- Sits between a joint's spring-applied brake and its magnetic angle encoder. The brake's coil must not disturb the reading.
- Datum: the joint's axis and the brake's end face.
- Brake: 36 mm in diameter, with three through holes for M2.5 screws on a 29 mm circle at 30, 150 and 270 degrees. The screws enter from this part's side.
- An 8 mm tube turns through the middle with the joint's output. It carries the encoder's ring, 20 mm in diameter and 2 mm thick, which lies 3.5 to 5.5 mm from the brake's end face.
- The read head, 7 mm wide and 4 mm thick, must sit 0.5 mm from the ring's rim. It has two M2 countersunk screws, 6 mm long and 6.8 mm apart, at (±3.4, 14).
- Inside a sealed joint; no load but the read head.
- 800 a year, two in each robot.

A shield against a coil's field has to be magnetic, so ordinary austenitic stainless is out. Ferritic 430 carries the field and needs no plating inside the joint.

It is a flat disc, laser cut from 3 mm sheet and tumbled. The outside matches the brake at 36 mm. The 10 mm bore leaves 1 mm all round the turning tube, and the 3 mm thickness leaves 0.5 mm under the ring.

Three 2.9 mm holes let the brake's own screws clamp the disc, so it needs no fixing of its own.

The read head stands directly on it, at two M2 threads on a line 14 mm off the axis. That puts the head's edge at 10.5 mm, against the ring's 10 mm radius, which gives the 0.5 mm gap when the disc is central. Its 2.9 mm holes let it shift 0.2 mm on the M2.5 screws, so the gap could end up anywhere from 0.3 to 0.7 mm. Leave those screws slack until a 0.5 mm brass shim stands between head and ring, then tighten them and draw the shim out. The 6 mm screws pass 4 mm of read head and enter the disc by 2 mm, or five threads. They stop 1 mm short of the brake.

CAD program (CadQuery, mm):

```python
"""Brake shield. Magnetic steel between the brake's coil and the encoder; it carries the read head."""

import cadquery as cq

BRAKE_D = 36
BRAKE_PCD = 29
SHIELD_T = 3
CLEARANCE = {2: 2.4, 2.5: 2.9, 3: 3.4, 4: 4.5, 5: 5.5, 6: 6.6}

READER_SCREWS = [(0, -3.4), (0, 3.4)]

shield = (
    cq.Workplane("XY")
    .circle(BRAKE_D / 2)
    .circle(10 / 2)
    .extrude(SHIELD_T)
    .faces(">Z")
    .workplane(origin=(0, 0, SHIELD_T))
    .polarArray(BRAKE_PCD / 2, 30, 360, 3)
    .hole(CLEARANCE[2.5])
    .faces(">Z")
    .workplane(origin=(0, 0, SHIELD_T))
    .transformed(rotate=(0, 0, 90), offset=(0, 14, 0))
    .pushPoints(READER_SCREWS)
    .hole(2)
)

result = shield
```
